- Job: loosen film and sand from the pool floor under a cleaning robot that travels at 0.25 m/s in either direction.
- Carrier above it: a T-slot 10.4 wide and 2.7 high with a 6.6 neck, 330.8 long. The slot's floor is 11.5 mm above the pool floor and the carrier's underside 9.5 mm. Arms close both ends.
- The carrier swings the brush about 11 mm each way at the floor, 4.2 times a second.
- The robot rides on foam rollers that sink a little, so the brush must give way. It also has to pass over drain covers.
- It must not lift the robot, which weighs only about 4 N in water, or mark a vinyl liner.
- Scrubbed band: 280 mm at least, without untouched stripes.
- Wearing part, changed by dealers. 20,000 a year for new machines.

With 4 N of weight to play with, the brush has to be soft everywhere. I mould it in one piece from TPE of 60 Shore A: a flat back 10 x 2.5 mm that slides into the slot, with fins that just reach the floor. The back is 330.2 mm long, so the closed ends hold it with 0.6 mm of play.

One continuous blade would be stiff and would push sand along in front of it. I split it into fins 13 mm wide at a pitch of 15 mm, so each bends alone and sand passes through the gaps. A second row, shifted by half a pitch, wipes what the first leaves. The two rows of 21 cover 320 mm.

Each fin is 1.4 mm thick at its root and about 1 mm at the tip. The taper lets it leave the mould and spreads the bending along the fin. The free length under the carrier is 9.5 mm, enough to fold flat over a drain cover.

CAD program (CadQuery, mm):

```python
"""Vibrating brush. Soft fins, which bend onto the floor with about 3 N as the foam rollers sink, and fold over a drain cover."""

import math
import cadquery as cq

DRAFT = 1
ARM_Y = 167.4
BRUSH_Y = ARM_Y - 2
STRIP_W = 10
STRIP_Z = (11.5, 14)
FIN_X, FIN_W, FIN_T, FIN_PITCH, FINS = 2.2, 13, 1.4, 15, 21  # two rows


def tan(degrees):
    return math.tan(math.radians(degrees))


low, high = STRIP_Z
brush = (
    cq.Workplane("XY")
    .workplane(offset=low)
    .box(STRIP_W, 2 * (BRUSH_Y - 0.3), high - low, centered=(True, True, False))
)

root = low + 0.5
narrowing = 2 * root * tan(DRAFT)
fin = (
    cq.Workplane("XY")
    .rect(FIN_T - narrowing, FIN_W - narrowing)
    .workplane(offset=root)
    .rect(FIN_T, FIN_W)
    .loft(ruled=True)
    .val()
)

places = [
    (s * FIN_X, (k - (FINS - 1) / 2 + s / 4) * FIN_PITCH)
    for s in (-1, 1)
    for k in range(FINS)
]
fins = cq.Workplane("XY").pushPoints(places).eachpoint(lambda loc: fin.moved(loc))

result = brush.union(fins)
```
